On the side of a slider's hand controller, a red 3 mm lamp shows the operating mode. It needs a window that spreads its light around a 20 mm knob. The window lies on the 1.2 mm thick wall, held by a potentiometer's M7 bush, which reaches 8 mm from the wall's inner face and also needs a 2 mm nut. From the bush's axis, the lamp is 10 mm along the wall and 4.5 mm across it; its dome stands 2.95 mm out of the wall. The flat wall allows 33 mm diameter. Indoor use, 300 a year.

The light has to come out past the knob, so the window is a disc wider than it: 29 mm across, which shows a 4.5 mm band all round the 20 mm knob and stays inside the 33 mm of flat wall. Opal acrylic scatters the lamp's light instead of showing one bright point.

The bush limits the thickness to 8 − 1.2 − 2 = 4.8 mm. I use 4 mm, so the nut gets its full thread. A 7.2 mm hole fits over the bush, and the nut that holds the potentiometer also holds the disc.

Behind, a pocket of 3.2 mm diameter takes the lamp's dome, 11 mm from the axis. It is 3.1 mm deep, just clear of the dome, and leaves 0.9 mm of acrylic in front. The lamp in its pocket also stops the disc from turning. The outline is laser cut from sheet, and only the pocket needs milling.

The part in build123d (millimetres):

```python
"""Light ring."""

from build123d import *

FINE_AT = (36.5, 19)
RING_D = 29
RING_T = 4
LAMP_AT = (46.5, 23.5)
LAMP_POCKET = (3.2, 3.1)
POT_HOLE = 7.2


def rod(d, z0, z1, mode=Mode.ADD):
    with Locations((0, 0, (z0 + z1) / 2)):
        Cylinder(d / 2, abs(z1 - z0), mode=mode)


LAMP_OFF = (LAMP_AT[0] - FINE_AT[0], FINE_AT[1] - LAMP_AT[1])

with BuildPart() as ring:
    rod(RING_D, 0, RING_T)
    Hole(POT_HOLE / 2)
    with Locations(LAMP_OFF):
        Hole(LAMP_POCKET[0] / 2, LAMP_POCKET[1])

result = ring.part
```
